- A navigation laser of 2.4 kg stands on three feet over a steel plate, 8 mm thick, at the top of a truck's post. This part goes round the screw at each foot and sets the gap.
- Screws: M6 x 35, from below the plate into the laser. Its threads are 14 mm deep and need at least 9 mm of engagement.
- Feet: 96 mm apart across, 76 mm along.
- The laser must sit parallel to the plate within 0.1°, or its beam misses far reflectors.
- Clamping force: up to 8 kN a screw. Indoor air.
- 450 a year.

The screw sets the length. Less than 13 mm would drive it into the bottom of the laser's thread, and more than 18 would leave too little engagement. I take 15 mm, which gives 12 mm of thread.

Parallelism comes from equal lengths. Over the 76 mm between feet, a difference of 0.1 mm tilts the laser by 0.08°, so the three must agree within that. Turning does it easily, with all sleeves parted at one setting from free-cutting 11SMnPb30 bar.

With 16 mm outside and a 6.5 mm bore the ring has 168 mm², and 8 kN presses it with 48 MPa, so it won't settle and let the laser tilt later. One end has 0.3 mm chamfers. Zinc plating is enough indoors.

The part in FreeCAD (millimetres):

```python
"""Levelling sleeve."""

import FreeCAD as App
import Part
from FreeCAD import Vector

LEVEL_H = 15

bore = 6.5
outside = 16
length = LEVEL_H

sleeve = Part.makeCylinder(outside / 2, length).cut(Part.makeCylinder(bore / 2, length))
top_edges = [e for e in sleeve.Edges if e.CenterOfMass.z > length - 0.01]
sleeve = sleeve.makeChamfer(0.3, top_edges)

result = sleeve
Part.show(result)
```
